An upright wall round the tail of an indoor transport robot carries the bumper's rail and backs the plastic shell's foot against kicks; 400 are needed a year. Heights are from the top of the steel chassis plate it stands on, other positions from the middle of the wheel axle: the rail's back follows a line 566 mm wide, with R120 corners and an R985 tail whose crown is 423 mm behind the axle, and its M4 screws sit 33 mm up, at 77 mm either side on the tail, 50° from straight back on each corner, and 118 and 272 mm back along each side. A 13 mm cable sleeve passes at the middle, 30 mm up; two M4 buffers stand 58 mm up, 77 and 146 mm to the right seen from the nose, and take up to 70 N from the charging dock, most of it on the first; the shell starts at 54 mm, a 115 mm wide panel reaches down to 54.5 mm at the middle, and the wheel housings end 104 mm behind the axle.

The wall has to follow a long curve and hold eight small screws and two buffers, so I cut it as a flat strip of 3 mm S235 and roll it. It can then be welded to the steel chassis plate and painted with it. A straight of 6 mm between the tail's arc and each corner separates the two rolled bends.

The strip is 64 mm high, so it stands 10 mm up behind the shell's foot and a kick meets steel. In the middle its top is cut down to 53 mm over a width of 119 mm, which leaves 2 mm at each side of the panel and 1.5 mm below it. The ends stop 106 mm behind the axle, 2 mm short of the wheel housings.

M4 threads are cut straight into the wall: 3 mm gives about four turns, enough for rail screws and lightly loaded buffers. A 14 mm hole passes the cable sleeve.

The model, in FreeCAD:

```python
"""Rear rim. Heights are from the ground, with the top of the chassis plate at z = 36; the wheel axle is at y = 0 and the tail at +y."""

import math
import FreeCAD as App
import Part
from FreeCAD import Vector

WIDTH, NOSE_Y = 596, -318
LENGTH = 756  # the tail repeats the nose
MID_Y = NOSE_Y + LENGTH / 2
NOSE_R, CORNER_R = 1000, 135
BUMPER_T = 5
BUMPER_OUT = 3
STRIP_T = 13
TRACK_Z = 69
TRACK_NOSE_ANGLE, TRACK_CORNER_ANGLE, TRACK_SIDE_YS = 4.5, 50, [118, 272]  # the bumper rail's screws: degrees from straight back, and y along the sides
ROLL_FLAT = 6  # straight between two rolled bends
SHELL_Z = 90
PANEL_W = 115
FLOOR_Z = 28
FLOOR_T = 8
RIM_T = 3
RIM_TOP = 100
RIM_END = 106
FLOOR_TOP = FLOOR_Z + FLOOR_T
RIM_INSET = BUMPER_T + STRIP_T - BUMPER_OUT
SHELL_BUFFER_Z = 94
SHELL_BUFFER_ANGLES = (4.5, 8.5)
LEAD_HOLE = 14
LEAD_Z = 66
SIDES = (1, -1)  # right, left


def heading(angle):
    """The level direction at an angle from straight back, positive to the right."""
    return Vector(math.sin(math.radians(angle)), math.cos(math.radians(angle)), 0)


def corner_of(width, length, corner, nose, flat=0):
    """The angle at which the nose arc ends, and the centre of the corner."""
    angle = math.asin((width / 2 - corner) / math.hypot(nose - corner, flat)) - math.atan2(flat, nose - corner)
    return math.degrees(angle), (width / 2 - corner, length / 2 - nose + (nose - corner) * math.cos(angle) - flat * math.sin(angle))


BOW_ANGLE, (CORNER_X, CORNER_Y) = corner_of(WIDTH, LENGTH, CORNER_R, NOSE_R, ROLL_FLAT)
NOSE_CENTRE_Y = MID_Y + LENGTH / 2 - NOSE_R


def plan(inset, z):
    """The outline round the tail from above: bowed end, round corners, straight sides."""
    r, big = CORNER_R - inset, NOSE_R - inset
    nose_centre = Vector(0, NOSE_CENTRE_Y, z)
    edges = [Part.Arc(*[nose_centre + heading(a) * big for a in (-BOW_ANGLE, 0, BOW_ANGLE)]).toShape()]
    for s in SIDES:
        centre = Vector(s * CORNER_X, MID_Y + CORNER_Y, z)
        bow = nose_centre + heading(s * BOW_ANGLE) * big
        start, middle, side = [centre + heading(s * a) * r for a in (BOW_ANGLE, (BOW_ANGLE + 90) / 2, 90)]
        edges += [
            Part.makeLine(bow, start),
            Part.Arc(start, middle, side).toShape(),
            Part.makeLine(side, Vector(side.x, RIM_END, z)),
        ]
    return edges


def band(inset, thickness, z0, z1):
    """A strip round the tail, from one wheel to the other."""
    edges = plan(inset, z0) + plan(inset + thickness, z0)
    x = WIDTH / 2 - inset
    for s in SIDES:
        edges.append(Part.makeLine(Vector(s * x, RIM_END, z0), Vector(s * (x - thickness), RIM_END, z0)))
    profile = Part.Face(Part.Wire(Part.sortEdges(edges)[0]))
    return profile.extrude(Vector(0, 0, z1 - z0))


def thread(x, y, z, radius, angle):
    """A screw's hole through the rim, square to the arc round (x, y)."""
    normal = heading(angle)
    return Part.makeCylinder(4 / 2, 3 * RIM_T, Vector(x, y, z) + normal * (radius - RIM_INSET - 2 * RIM_T), normal)


# the bumper rail's screws
threads = []
for s in SIDES:
    threads.append(thread(0, NOSE_CENTRE_Y, TRACK_Z, NOSE_R, s * TRACK_NOSE_ANGLE))
    threads.append(thread(s * CORNER_X, MID_Y + CORNER_Y, TRACK_Z, CORNER_R, s * TRACK_CORNER_ANGLE))
    for y in TRACK_SIDE_YS:
        threads.append(thread(s * CORNER_X, y, TRACK_Z, CORNER_R, s * 90))

# the shell's buffers
for angle in SHELL_BUFFER_ANGLES:
    threads.append(thread(0, NOSE_CENTRE_Y, SHELL_BUFFER_Z, NOSE_R, angle))

rim = band(RIM_INSET, RIM_T, FLOOR_TOP, RIM_TOP)
rim = rim.cut(Part.makeBox(PANEL_W + 4, LENGTH, RIM_TOP - SHELL_Z + 1, Vector(-PANEL_W / 2 - 2, 0, SHELL_Z - 1)))  # for the panel
rim = rim.cut(Part.makeCylinder(LEAD_HOLE / 2, LENGTH, Vector(0, MID_Y, LEAD_Z), Vector(0, 1, 0)))
rim = rim.cut(threads)

result = rim
Part.show(result)
```
